Design the rear wall of a clothes drawer, please. Its datum is the drawer front's lower edge.

It fits between two 15 mm sides, 660 apart, which stand from 9 to 159 high. They have countersunk holes for 4 x 40 screws at 46 and 138 high, centred 7.5 behind this wall's inner face. The bottom, a 4 mm sheet with its underside at 27, reaches 5.5 into the wall. Under it, along the drawer's middle, runs a strip 18 thick whose end butts on the wall; that end has a pilot at 18 high for another 4 x 40 screw. There is 27 mm between the wall's inner face and the chest's back.

The customer fits this piece last, after sliding in the bottom. It holds the rear edge of a bottom loaded with 90 N and takes the knocks when the drawer is slammed. 100,000 a year; the inside is white.

All the holding is done by screws running into the ends of this piece, and MDF tends to split there. I therefore use 15 mm plywood, sawn, grooved, drilled and painted.

It is 660 long and 150 high, level with the sides. Each end has two pilots, 2.8 mm across and 27 deep, in the middle of the thickness; a 40 mm screw reaches 25 mm in after passing the side.

A groove 4.6 wide and 6 deep runs the full length of the inner face for the bottom. It can run out at both ends because the sides cover them. The sheet is already in place when this wall is pushed on, so the groove catches its rear edge. Under the groove, one countersunk 4.5 mm hole takes the screw into the middle strip, with its head flush at the rear. The long edges have a 1 mm radius.

The part in CadQuery (millimetres):

```python
"""Drawer back, lying with its inner face up at z = 0; y is the height above the drawer front's lower edge."""

import cadquery as cq

WIDTH = 780
POST = 32
EASE = 1  # radius on the long edges that a hand meets
BOARD = 15  # side panels and drawer walls
INSIDE = WIDTH - 2 * POST
BOX_Z = 9
BOX_H = 150
GROOVE_W = 4.6
GROOVE = 6
SUPPORT_T = 18
CORNER_ZS = (46, 138)
GROOVE_Z = BOX_Z + SUPPORT_T + GROOVE_W / 2
SLIDE_T = 12.7
SLIDE_FLOAT = 0.3  # a slide takes up to 0.5 more room than its thickness, and never less
ROOM_W = INSIDE - 2 * (SLIDE_T + SLIDE_FLOAT + BOARD)
PILOT = 2.8
CLEAR = 4.5
COUNTERSINK = 8
SCREW_DEPTH = 27
BOTH = (-1, 1)  # left and right, or front and rear
ON_FACE = (True, True, False)  # boards lie under z = 0, the face that is worked

back = (
    cq.Workplane("XY", origin=(0, BOX_Z + BOX_H / 2, -BOARD))
    .box(ROOM_W, BOX_H, BOARD, centered=ON_FACE)
    .edges("|X")
    .fillet(EASE)
)

groove = cq.Workplane("XY", origin=(0, GROOVE_Z, -GROOVE)).box(
    ROOM_W, GROOVE_W, GROOVE, centered=ON_FACE
)
back = back.cut(groove)

for s in BOTH:
    pilots = (
        cq.Workplane("YZ", origin=(s * ROOM_W / 2, 0, -BOARD / 2))
        .pushPoints([(z, 0) for z in CORNER_ZS])
        .circle(PILOT / 2)
        .extrude(-s * SCREW_DEPTH)
    )
    back = back.cut(pilots)

back = (
    back.faces("<Z")
    .workplane(origin=(0, BOX_Z + SUPPORT_T / 2, -BOARD))
    .cskHole(CLEAR, COUNTERSINK, 90)
)

result = back
```
